A belt turns the head of a medical robot, and this part holds the gear motor and lets the belt be fitted and tensioned. The motor is 32 mm in diameter, with a 19 mm pilot, four M3 threads 5 mm deep on a 26 mm circle, and a shaft 25 mm long. It mounts on an 8 mm plate with a slot 38.1 mm wide that points away from the driven hub; M4 threads lie 25 mm to each side of the slot's middle line, 71 mm from the hub's axis. Measured from the plate's rear face, where the motor stands, the belt's centre lies 27 mm forward. The motor must move 6 mm toward the hub for fitting and 1.5 mm each way for tension, against a pull of 200 N. Thirty a year are needed.

Set on the plate's rear face, the motor would have the belt's centre 27 mm away, beyond its 25 mm shaft. So the part is a cup that sinks the motor 4 mm into the plate, which brings the belt to 23 mm.

It is milled from 6061 plate, motor side first. A round boss of 38 mm slides in the slot with 0.1 mm of play and keeps the shaft in line with the hub. Its bore of 32.4 mm leaves a wall of 2.8 mm. The floor is 4 mm thick, so M3 x 8 screws reach 4 mm into the motor.

A flange 62 x 40 x 4 mm lies on the plate. Its two slots give the 1.5 mm each way; for fitting the belt, the screws are out. At 2.5 kN each, two M4 screws hold 2 x 2,500 x 0.15 = 750 N by friction, well over the belt's 200.

CAD program (build123d, mm):

```python
"""Motor cup."""

import math
from functools import cache
from build123d import *

sin, cos, tan = (lambda angle, f=f: f(math.radians(angle)) for f in (math.sin, math.cos, math.tan))
CUT = Mode.SUBTRACT
CLEARANCE = {2: 2.4, 3: 3.4, 4: 4.5, 5: 5.5, 6: 6.6}
COUNTERBORE = {3: 6, 4: 7.5, 5: 9.5, 6: 11}
PLATE_EAR = (31, 80)
ROLL_MOTOR_D, ROLL_MOTOR_PILOT, ROLL_MOTOR_CIRCLE, ROLL_MOTOR_SINK = 32, 19, 26, 4
MOTOR_CUP = 38
MOTOR_CUP_T = 4
MOTOR_CUP_SCREWS = 25
BELT_TAKE_UP = 1.5


def turned(*section, mode=Mode.ADD):
    """A body of revolution about z, from corners (diameter, z)."""
    with BuildPart() as solid:
        with BuildSketch(Plane.XZ):
            Polygon(*[(d / 2, z) for d, z in section], align=None)
        revolve(axis=Axis.Z)
    add(solid.part, mode=mode)


def rod(d, z0, z1, mode=Mode.ADD):
    turned((0, z0), (d, z0), (d, z1), (0, z1), mode=mode)


def hole(d, depth):
    """Every hole enters at z = 0 and runs toward -z."""
    rod(d, 0, -depth, CUT)


def counterbore(d, depth):
    rod(d, 0, -depth, CUT)


def bolt_hole(m, depth, sink=0):
    hole(CLEARANCE[m], depth)
    if sink:
        counterbore(COUNTERBORE[m], sink)


def both(size):
    return -size, size


def circle(r, angles, z=0):
    return [(r * cos(a), r * sin(a), z) for a in angles]


ROLL_MOTOR_HOLES = circle(ROLL_MOTOR_CIRCLE / 2, (45, 135, 225, 315))


@cache
def make_motor_cup():
    """Carries the roll motor, which lies on z = 0; the plate's rear face is at z = 4, and the belt lies toward -z. The pulley enters the slack belt from behind; the cup is then drawn outward and clamped from behind."""
    top = ROLL_MOTOR_SINK + MOTOR_CUP_T
    with BuildPart() as cup:
        with BuildSketch(Plane.XY.offset(ROLL_MOTOR_SINK)):
            RectangleRounded(2 * PLATE_EAR[0], MOTOR_CUP + 2, 12)
            with Locations(*[(x, 0) for x in both(MOTOR_CUP_SCREWS)]):
                SlotCenterToCenter(2 * BELT_TAKE_UP, CLEARANCE[4], rotation=90, mode=CUT)
        extrude(amount=MOTOR_CUP_T)
        rod(MOTOR_CUP, -MOTOR_CUP_T, top)
        rod(ROLL_MOTOR_D + 0.4, 0, top, CUT)
        hole(ROLL_MOTOR_PILOT + 0.1, MOTOR_CUP_T)
        with Locations(*ROLL_MOTOR_HOLES):
            bolt_hole(3, MOTOR_CUP_T)
    return cup.part


result = make_motor_cup()
```
